A survey drone carries its satellite receiver on a thin mast, away from the motor wiring. This part stands the mast on the aircraft's upper plate.

- Datum: the top of the plate, at the mast's axis.
- The plate is 1.5 mm thick and offers three M3 threads, evenly spaced on a radius of 11 mm. Their button heads are 5.7 mm across.
- The mast is a plain round rod of 4.0 mm. It stands square to the plate, and its lower end must sit 15 mm above it.
- The mast's top carries 60 g, centred 200 mm above the plate. Allow 6 g in any direction.
- Outdoor use, with steady vibration from the rotors.
- 300 a year.

At 6 g the top pulls sideways with 0.06 x 9.81 x 6 = 3.5 N. That is 0.7 N m at the plate: little load, but the rod must not work loose.

I turn the foot from aluminium bar, since all but three holes is round. A blind bore of 4.1 mm starts 15 mm up, so its floor sets the rod's height. It runs to the top at 40 mm, which gives 25 mm of engagement and about 310 mm² for adhesive.

The stem is 10 mm across below and 8 mm above. At its lower end, the 8 mm section sees about 13 MPa. The flange is 28.4 mm across and 2.5 mm thick, just wide enough to lie under the whole of each screw head, and the stem stays 3 mm clear of the heads. The three 3.4 mm holes are drilled in a jig.

The part in CadQuery (millimetres):

```python
"""Mast foot."""

import cadquery as cq

M3_CLEAR = 3.4
MAST_FOOT_H = 40
MAST_ROD_D = 4
MAST_ROD_Z = 15
MAST_SCREW_R = 11
MAST_BORE = MAST_ROD_D + 0.1

MAST_FOOT = [(0, 0), (MAST_SCREW_R + 3.2, 0), (MAST_SCREW_R + 3.2, 2.5), (5, 2.5), (5, 20), (4, 22), (4, MAST_FOOT_H - 1), (3.2, MAST_FOOT_H), (MAST_BORE / 2, MAST_FOOT_H), (MAST_BORE / 2, MAST_ROD_Z), (0, MAST_ROD_Z)]

screws = (
    cq.Workplane("XY")
    .polarArray(MAST_SCREW_R, 30, 360, 3)
    .circle(M3_CLEAR / 2)
    .extrude(2.5)
)

foot = (
    cq.Workplane("XZ")
    .polyline(MAST_FOOT)
    .close()
    .revolve(360, (0, 0, 0), (0, 1, 0))
    .cut(screws)
)

result = foot
```
